A crawler's rubber track runs on wheels 150 mm wide. This part closes a wheel's end and keeps the belt from walking off when the machine skids round.

- Belt: 149 mm wide, its inside at 52 mm radius from the axle and its smooth back at 60 mm. Lugs beyond that reach the ground at 70 mm.
- Wheel end: six M5 threads on a radius of 29 mm, in metal pads that end at 34 mm radius.
- A bearing of 42 mm outside diameter lies flush in the wheel's end and must be kept in. A fixed collar of 30 mm diameter passes through to its inner ring.
- Sideways push from the belt: 0.8 kN on one disc, outwards.
- A neighbouring frame leaves a radius of 68 mm free; belt adjustment can shift the wheel 5 mm towards it.
- Wet grit; 8,000 needed a year.

I make it a flat steel disc, blanked and pierced in one stroke of a compound die, which 8,000 a year pays for. Zinc plating follows.

At 124 mm diameter it stands 2 mm above the belt's back, so it backs the whole edge, yet stays 8 mm off the ground and 6 mm inside the frame's cut-out, or 1 mm at the end of the adjustment.

The belt pushes it away from the wheel, so it bends where the pads end. Taking half the circumference there, 107 mm, 3 mm of steel sees 800 × 22 / 160 = 110 MPa. At 2 mm it would be about 247 MPa, above the yield of S235.

The 36 mm bore overlaps the bearing's outer ring by 3 mm all round and clears the collar by the same. Six 5.5 mm holes take the M5 screws.

CAD program (build123d, mm):

```python
"""Wheel disc."""

from build123d import *

ON_BASE = (Align.CENTER, Align.CENTER, Align.MIN)
CLEAR = {3: 3.4, 4: 4.5, 5: 5.5, 6: 6.6, 8: 9}  # clearance holes, ISO 273
DISC_D, DISC_T, DISC_BORE = 124, 3, 36
LOBE_R = 29
LOBES = 6
LOBE_HALF_STEP = 180 / LOBES
LOBE_AT, BETWEEN_LOBES = [[(place.position.X, place.position.Y) for place in PolarLocations(LOBE_R, LOBES, start)] for start in (0, LOBE_HALF_STEP)]

with BuildPart() as disc:
    Cylinder(DISC_D / 2, DISC_T, align=ON_BASE)
    Hole(DISC_BORE / 2)
    with Locations(*LOBE_AT):
        Hole(CLEAR[5] / 2)

result = disc.part
```
